Below the shell of our serving robot the drive wheels are exposed. We need a piece that keeps shoes and chair legs off each turning tyre; 600 a year.

Measure x outward from the robot's centre line, y fore and aft from the axle, z up from the floor.
- Tyre: 170 mm diameter, outer face at x = 171. The suspension shifts it up to 4 mm fore and aft.
- Support: two steel walls across the robot, outer faces at y = ±92, ending at x = 120. Each has M4 threads at x = 107, z = 57 and 85.
- Each wall turns outward at its top into a flange, underside at z = 102, with a 3 mm radius in the corner.
- The robot's floor plate starts at z = 105.

Stay inside x = 182 and y = ±110, and 35 mm clear of the floor. Expect kicks and wet floors.

The tyre needs a wall outside it and one at each end, and the supports are at the ends, so a U in plan does it all in one piece. I fold it from 2 mm steel sheet, laser cut and powder coated against mop water.

The long wall's inner face is at x = 177, 6 mm off the tyre. The end walls lie flat on the supports at y = ±92. That leaves 7 mm to the tyre at rest and 3 mm when it has shifted fully. Each end wall runs in to x = 100, so it laps its support by 20 mm and takes two M4 screws through 4.5 mm holes.

The lower edge is 41 mm above the floor. The top stops at z = 104.5, just under the floor plate. Out to x = 121 the end walls are cut down to z = 97.5, because the flange's corner radius starts at z = 99.

CAD program (CadQuery, mm):

```python
"""Wheel guard. Its lower edge is z = 0 here, 41 mm above the floor; x and y are as in the brief, y from the axle."""

import cadquery as cq

CLEAR = {3: 3.4, 4: 4.5, 5: 5.5, 6: 6.6}  # clearance holes
SHELL_Z = 105
CRADLE_W = 240
CRADLE_L = 184
GUARD_T, GUARD_Z, GUARD_X0, GUARD_X1 = 2, 41, 100, 179
GUARD_SCREW_X, GUARD_SCREW_Z = 107, (57, 85)


def block(x1, half_width, height, r):
    """Block from GUARD_X0 to x1, its two upright edges at x1 rounded to r."""
    return (
        cq.Workplane("XY", origin=(GUARD_X0, 0, 0))
        .box(x1 - GUARD_X0, 2 * half_width, height, centered=(False, True, False))
        .edges("|Z and >X")
        .fillet(r)
    )


half, height = CRADLE_L / 2 + GUARD_T, SHELL_Z - 0.5 - GUARD_Z

# folded sheet, inside bend radius equal to its thickness
guard = block(GUARD_X1, half, height, 2 * GUARD_T).cut(
    block(GUARD_X1 - GUARD_T, half - GUARD_T, height, GUARD_T)
)

# clears the supports' flanges
guard = guard.cut(cq.Workplane("XY", origin=(0, 0, height)).box(CRADLE_W + 2, 2 * half, 14))

screw_holes = (
    cq.Workplane("XZ")
    .pushPoints([(GUARD_SCREW_X, z - GUARD_Z) for z in GUARD_SCREW_Z])
    .circle(CLEAR[4] / 2)
    .extrude(half, both=True)
)

result = guard.cut(screw_holes)
```
